- The output of a robot's last axis: tools are screwed to its front, a ring gear to its back. 400 a year.
- Lengths run back from the tool face.
- Tools: M4 on a 58 mm circle, 60° apart, with a 4 mm H7 locating hole in one of the six places. A recess in the tool, 2 mm deep, centres it on the flange's 76 mm front.
- Bearing: inner ring 70 mm in bore, 77.9 mm outside, from 13 to 21.
- Seal lip: for a 76 mm shaft, between 3 and 8.
- Ring gear: pilot 54 mm, 3.5 mm long; six 4.5 mm holes on a 62.5 mm circle; a slot for a 4 mm dowel on the same circle. It also clamps the bearing's ring, through a shim.
- Hoses and cables pass through a 50 mm bore, which runs on in the gear.
- Load: 8 kg, 20 N m at peak, 630°/s.

Bearing and bore leave a wall of only 10 mm, and it must take threads from both ends. The tool threads come within 2 mm of the bore, and the gear's threads within 1.75 mm of the bearing seat. That asks for steel: C45, turned, then drilled and blackened. The seal's track must also be plunge-ground, because the fine spiral that turning leaves can carry grease past the lip.

The front is 76 mm across and 13 mm long. It is the track of the seal, and its rear shoulder stops the bearing's ring. The seat behind it is 70 mm across and 7.8 mm long, 0.2 mm less than the ring. The gear therefore clamps the ring before it can touch the flange.

Five M4 threads, 8 mm deep, and the locating hole face the tool. The six threads at the back are turned by 30° against them, so that no two holes meet in the 20.8 mm of length. A 54 mm recess centres the gear, and one dowel hole fixes its angle.

CAD program (FreeCAD, mm):

```python
"""Tool flange. The tool face is z = 0 and z runs out towards the tool, so lengths back from that face are negative z."""

import math
import FreeCAD as App
import Part
from FreeCAD import Vector

Z = Vector(0, 0, 1)
COARSE = {2.5: 0.45, 3: 0.5, 4: 0.7, 5: 0.8, 6: 1, 8: 1.25, 10: 1.5, 12: 1.75, 16: 2}
LEAD_IN = 0.5


def tapped(points, out, size, depth):
    pitch = COARSE[size]
    return points, out, size, depth, size / 2 - pitch / 2, depth + 2.5 * pitch


def reamed(points, out, d, depth):
    return points, out, d, depth, d / 2 - 0.1, depth + 1


def polar(r, angle):
    return r * math.cos(math.radians(angle)), r * math.sin(math.radians(angle))


def ring(z, d, count, start=0, skip=()):
    """A bolt circle about Z; angles run from x to y."""
    return [Vector(*polar(d / 2, start + 360 * k / count), z) for k in range(count) if k not in skip]


FLANGE_X = 80
PASSAGE = 50
DOWEL = (4, 12)
A6_BEARING = (70, 86, 8)
A6_SEAL = (76, 86, 5)
A6_BEARING_X = 67
NIP = 0.2
FLANGE_LENGTH, CROWN_PILOT, CROWN_CIRCLE = FLANGE_X - A6_BEARING_X + A6_BEARING[2] - NIP, (54, 3.5), 62.5
OUTSIDE = ((A6_BEARING[0], A6_BEARING[2] - NIP), (A6_SEAL[0], FLANGE_X - A6_BEARING_X))
INSIDE = (CROWN_PILOT, (PASSAGE, FLANGE_LENGTH - CROWN_PILOT[1]))
TOOL_CIRCLE = 58
TOOL_THREADS = tapped(ring(0, TOOL_CIRCLE, 6, 0, (3,)), Z, 4, 8)
TOOL_PIN = reamed([Vector(-TOOL_CIRCLE / 2, 0, 0)], Z, 4, 6)
CROWN_THREADS = tapped(ring(-FLANGE_LENGTH, CROWN_CIRCLE, 6, 30), -Z, 4, 8)
FLANGE_PIN = reamed(ring(-FLANGE_LENGTH, CROWN_CIRCLE, 1, 180), -Z, DOWEL[0], 6)  # for the dowel that fixes the ring gear's angle


def half_section(points):
    """(radius, z) points as a face to revolve about Z."""
    return Part.Face(Part.makePolygon([Vector(r, 0, z) for r, z in points + points[:1]]))


def stepped(steps, start, edge, way):
    """The (radius, z) line of turned steps, with every outer corner chamfered; way is 1 outside and -1 in a bore."""
    line, z = [], start
    for k, (d, length) in enumerate(steps):
        r = d / 2
        line += [(r - way * edge, z), (r, z + edge)] if k == 0 or way * (d - steps[k - 1][0]) > 0 else [(r, z)]
        z += length
        line += [(r, z - edge), (r - way * edge, z)] if k == len(steps) - 1 or way * (d - steps[k + 1][0]) > 0 else [(r, z)]
    return line


def turned(outside, inside, start):
    outer = stepped(outside, start, LEAD_IN, 1)
    inner = stepped(inside, start, LEAD_IN, -1)
    return half_section(outer + inner[::-1]).revolve(Vector(0, 0, 0), Z, 360)


def bores(*features):
    """The solids that holes take away."""
    out = []
    for points, direction, d, depth, core, floor in features:
        r = d / 2
        tip = floor + core * math.tan(math.radians(20))
        line = [(0, 0), (r, 0), (r, -depth), (core, -depth), (core, -floor), (0, -tip)]
        hole = half_section(line).revolve(Vector(0, 0, 0), Z, 360)
        turn = App.Rotation(Z, direction)
        out += [hole.transformed(App.Placement(p, turn).toMatrix()) for p in points]
    return out


result = turned(OUTSIDE, INSIDE, -FLANGE_LENGTH).cut(bores(TOOL_THREADS, TOOL_PIN, CROWN_THREADS, FLANGE_PIN))
Part.show(result)
```
